- Job: close one stator slot after winding, and keep the two coils in it, which belong to different phases, apart.
- Distances are from the motor's axis. The lined slot is free from 25.3 to 39.7 mm; its side walls spread at 15° each from the middle plane, and its free width at 25.3 is about 6.3.
- At the front, two lips of film leave a 2.4 mouth that it must cover.
- The coils start at 26.6 and leave a parallel gap of 1.5 between them.
- The iron is 96 long; the end turns stand 10 beyond it at each end.
- It goes in endwise, past finished coils, and is varnished there.
- 560 V DC between coils, 130 °C.
- Quantity: 36,000 a year.

Two jobs, one section: a tee. Its head covers the mouth and its web stands between the coils. Because the section never changes along the slot, it can be extruded as a profile in PBT-GF30 V0 and sawn to length, with no mould.

The head is 1.2 thick, from 25.29 to 26.49, so it ends just before the copper at 26.6. Its sides follow the slot's walls with 0.1 of play, enough to push it in endwise.

The web is 1.0 thick in the 1.5 gap, about 0.25 clear on each side, and runs to 39.63, close to the back of the liner. All corners of the section are rounded by 0.4, so no long edge scrapes the enamel on the way in. An end left square from the saw would still have a sharp rim, which passes the coils about 0.25 away and can scrape the enamel. Both ends are therefore chamfered by 0.3 all round after sawing, so either may lead.

At 110 long it stands 7 beyond the iron at each end. The phases are therefore still parted where the coils begin to turn, and the strip stays inside the 10 mm of end turns.

The model, in OpenSCAD:

```openscad
// Slot wedge.

$fn = 96;

BOND = 0.02;  // film of glue or varnish
SHEET = 0.5;
SHEETS = 192;
STACK_L = SHEETS * SHEET;
SLOTS = 12;
TOOTH_W = 6.5;
SLOT_FRONT = 25;
SLOT_BACK = 40;
LINER_T = 0.25;
WEDGE_T = 1.2;
WEDGE_WEB = 1;
WEDGE_PROUD = 7;
WEDGE_PLAY = 0.1;
WEDGE_R = 0.4;
WEDGE_LEAD = 0.3;  // chamfer of both sawn ends, which spares the enamel on the way in

function reversed(places) = [for (i = [len(places) - 1 : -1 : 0]) places[i]];

function mirrored(places) = [for (p = places) [p[0], -p[1]]];

// Half the width of a slot at that distance from the axis.
function slot_flank(u, inset = 0) =
    u * tan(180 / SLOTS) - (TOOTH_W / 2 + inset) / cos(180 / SLOTS);

// One corner at p, between a and b, rounded to r; inset shrinks the outline.
function rounded_corner(a, p, b, r, inset) =
    let (
        d1 = (p - a) / norm(p - a),
        d2 = (b - p) / norm(b - p),
        bend = d1[0] * d2[1] - d1[1] * d2[0],
        turn = atan2(bend, d1 * d2),
        centre = p + (d2 - d1) * r / abs(bend),
        start = atan2(d1[1], d1[0]) - 90,
        reach = sign(turn) * r - inset,
        steps = $fn / 4
    )
    [for (i = [0 : steps])
        let (angle = start + turn * i / steps)
        centre + reach * [cos(angle), sin(angle)]];

// Counterclockwise outline with every corner rounded.
function rounded(places, r, inset = 0) =
    let (n = len(places))
    [for (i = [0 : n - 1])
        each rounded_corner(places[(i + n - 1) % n], places[i], places[(i + 1) % n], r, inset)];

// A tee: its head lies on the liner's lips and shuts the slot, its web stands between the two phases.
function wedge_section(inset = 0) =
    let (
        front = SLOT_FRONT + LINER_T + 2 * BOND,
        back = SLOT_BACK - LINER_T - BOND - WEDGE_PLAY,
        head = [for (u = [front, front + WEDGE_T])
            [u, slot_flank(u, LINER_T + BOND + WEDGE_PLAY)]],
        half = concat(head, [[front + WEDGE_T, WEDGE_WEB / 2], [back, WEDGE_WEB / 2]])
    )
    rounded(concat(mirrored(half), reversed(half)), WEDGE_R, inset);

module wedge() {
    length = STACK_L + 2 * WEDGE_PROUD;
    // height and inset of each section along the wedge
    levels = [
        [0, WEDGE_LEAD],
        [WEDGE_LEAD, 0],
        [length - WEDGE_LEAD, 0],
        [length, WEDGE_LEAD]
    ];
    n = len(wedge_section());
    top = (len(levels) - 1) * n;

    polyhedron(
        points = [for (level = levels)
            each [for (p = wedge_section(level[1])) [p[0], p[1], level[0]]]],
        faces = concat(
            [[for (i = [0 : n - 1]) i]],
            [[for (i = [n - 1 : -1 : 0]) top + i]],
            [for (k = [0 : len(levels) - 2], i = [0 : n - 1])
                let (j = (i + 1) % n)
                [k * n + i, (k + 1) * n + i, (k + 1) * n + j, k * n + j]]
        ),
        convexity = 4
    );
}

wedge();
```
